The front rotors twist the canard's spar, and we don't want a plate's cut edge to carry that twist. Design a bracket that takes it from the spar to the upright plates beside it. Brackets are used in pairs, one over the spar and one under it.

Datum: the spar's axis. The spar is 50 mm wide and 25 high, with a vertical M6 bolt on the bracket's centre. The plates' inner faces stand 33 mm each side of that bolt. Their M6 holes are 26 above and below the axis, and 15 ahead and behind. At the rotor there is a plate on both sides, at the root only on one. Nothing may rise more than 35 above the axis.

The twist reaches 326 N m. The brackets are also glued to spar and plates, but the screws in the plates must hold without glue. Dry inside; 48 a year.

A channel is the natural form: its back lies flat on the spar, and its flanges stand against the plates. It is laser-cut from 2.5 mm 5052, which bends without cracking at an inner radius of 2.5 mm, and folded twice.

It is 65.8 mm wide, so a glue line is left at each plate. The flanges are 22 high and end 34.6 above the axis. At 49 mm long it covers almost the spar's whole width.

The root decides the strength. Four screws in one plate stand 30 mm from the axis, so each takes 326 / (4 x 0.030) = 2.7 kN. On 2.5 mm of sheet that is 181 MPa of bearing pressure, close to the sheet's yield in tension but below what it bears round a hole.

The flanges are drilled after bending, in a jig, so bend tolerance doesn't shift their holes. Both have them, and one bracket fits all eight places.

CAD program (CadQuery, mm):

```python
"""Spar saddle. Its back on y = 0; the spar's axis runs along x at y = -12.6. Two are bonded and bolted over and under the canard's spar, and their flanges to the upright plates beside it, so that no cut edge carries the rotor's torque."""

import cadquery as cq

BOND = 0.1
CANARD_SPAR = (50, 25, 2.5)
SADDLE_T, SADDLE_HEIGHT, SADDLE_LENGTH, SADDLE_BOLTS = 2.5, 22, 49, (15, 26)  # channels over and under the spar; their bolts about its axis
CHEEK_X = 33
CLEARANCE = {3: 3.4, 4: 4.5, 6: 6.6, 8: 8.4, 10: 10.5, 12: 12.5}

SADDLE_HALF = CHEEK_X - BOND
SADDLE_SEAT = CANARD_SPAR[1] / 2 + BOND


def block(half, height, radius):
    """A block standing on y = 0, its two long lower edges rounded."""
    return (
        cq.Workplane("XY")
        .box(2 * half, height, SADDLE_LENGTH, centered=(True, False, True))
        .edges("|Z and <Y")
        .fillet(radius)
    )


channel = block(SADDLE_HALF, SADDLE_HEIGHT, 2 * SADDLE_T).cut(
    block(SADDLE_HALF - SADDLE_T, SADDLE_HEIGHT, SADDLE_T).translate((0, SADDLE_T, 0))
)

back_hole = cq.Workplane("XZ").circle(CLEARANCE[6] / 2).extrude(SADDLE_HEIGHT, both=True)
flange_holes = (
    cq.Workplane("YZ")
    .pushPoints([(SADDLE_BOLTS[1] - SADDLE_SEAT, k * SADDLE_BOLTS[0]) for k in (1, -1)])
    .circle(CLEARANCE[6] / 2)
    .extrude(2 * SADDLE_HALF, both=True)
)

saddle = channel.cut(back_hole).cut(flange_holes)

result = saddle
```
